Air at up to 0.6 MPa pushes this piece along a 16 mm bore, 7.5 mm either side of the cylinder's middle. Distances are from the middle of its seal, along the rod.
- Rod: 7.97 mm, with an O-ring at 0 that must slip in from the positive end.
- Seal: double-acting, 16 x 12 x 1.6 mm.
- A magnet holder butts against the piece at +2.5 mm. Its magnet is read by switches outside the cylinder, so the field must not be disturbed.
- A wire clip, 0.8 mm thick, sits in the rod at -7.42 mm and carries up to 90 N.
- A bumper, 12.4 mm across, meets the end face at -7.8 mm.
- Air enters from the side, 13 mm from the cylinder's middle, and must still pass at the end of the stroke.
- -10 to 60 °C; 10,000 a year.

Brass C360 is non-magnetic, so it leaves the magnet's field alone, and it turns quickly. Bore, lands and seal groove are cut in one chucking, so the seal runs true to the rod.

At the end of the stroke the air hole stands 5.5 mm from the seal. The head of 15.7 mm is therefore only 5 mm long, and the rest is a 14 mm skirt that leaves a 1 mm gap for the air to reach the end face.

The seal's groove is 12 mm across and 2 mm wide, with a land on either side.

At the clip's end the bore opens in a 45 degree cone to 10 mm. Thrust then presses the wire into its groove instead of prising it out. The flat face outside the cone meets the bumper. At the other end, a 30 degree lead-in lets the O-ring enter uncut.

The part in build123d (millimetres):

```python
"""Piston. The skirt is relieved, so that the air passages stay open at the end of the stroke."""

from math import radians, tan
from build123d import *

TRAVEL = 15  # the piston's whole stroke
EDGE = 0.2  # broken edges
LEAD = 0.3  # lead-in chamfers
SEAL_LEAD_ANGLE = 30  # lead-ins that a seal passes
BODY_L = 60
SHAFT_NOMINAL = 8
END_RING_LAND = 1.2
END_RING_T = 1
PLATE_T = 0.8
COVER_L = 9.2
BUMPER_T = 2.5
PISTON_D, PISTON_SKIRT_D, PISTON_HEAD_L = 15.7, 14, 5
PISTON_GROOVE_D = 12
PISTON_GROOVE_W = 2
CLIP_CONE = 1  # x 45 degrees: the thrust presses the clip into its groove
END_X = BODY_L / 2
END_RING_X = END_X - END_RING_LAND - END_RING_T
PLATE_X = END_RING_X - PLATE_T
COVER_X = PLATE_X - COVER_L
PISTON_HALF = COVER_X - BUMPER_T - TRAVEL / 2
CLIP_CONE_D = SHAFT_NOMINAL + 2 * CLIP_CONE
SEAL_SLOPE = 1 / tan(radians(SEAL_LEAD_ANGLE))


def half_section(steps, axis=Axis.Z):
    """The sketch to revolve about an axis, through corners given as (diameter, place along the axis)."""
    with BuildSketch(Plane.XZ) as section:
        Polygon(*[(d / 2, at) for d, at in steps], align=None)
    return Plane(axis.position, z_dir=axis.direction).location * section.sketch


head, groove, end = PISTON_HEAD_L / 2, PISTON_GROOVE_W / 2, -PISTON_HALF
with BuildPart() as piston:
    revolve(half_section([
        (CLIP_CONE_D, end), (PISTON_SKIRT_D - 2 * EDGE, end), (PISTON_SKIRT_D, end + EDGE), (PISTON_SKIRT_D, -head),
        (PISTON_D - 2 * LEAD, -head), (PISTON_D, LEAD - head), (PISTON_D, -groove), (PISTON_GROOVE_D, -groove), (PISTON_GROOVE_D, groove),
        (PISTON_D, groove), (PISTON_D, head - LEAD), (PISTON_D - 2 * LEAD, head),
        (SHAFT_NOMINAL + 2 * LEAD, head), (SHAFT_NOMINAL, head - LEAD * SEAL_SLOPE), (SHAFT_NOMINAL, end + CLIP_CONE)]), Axis.Z)

result = piston.part
```
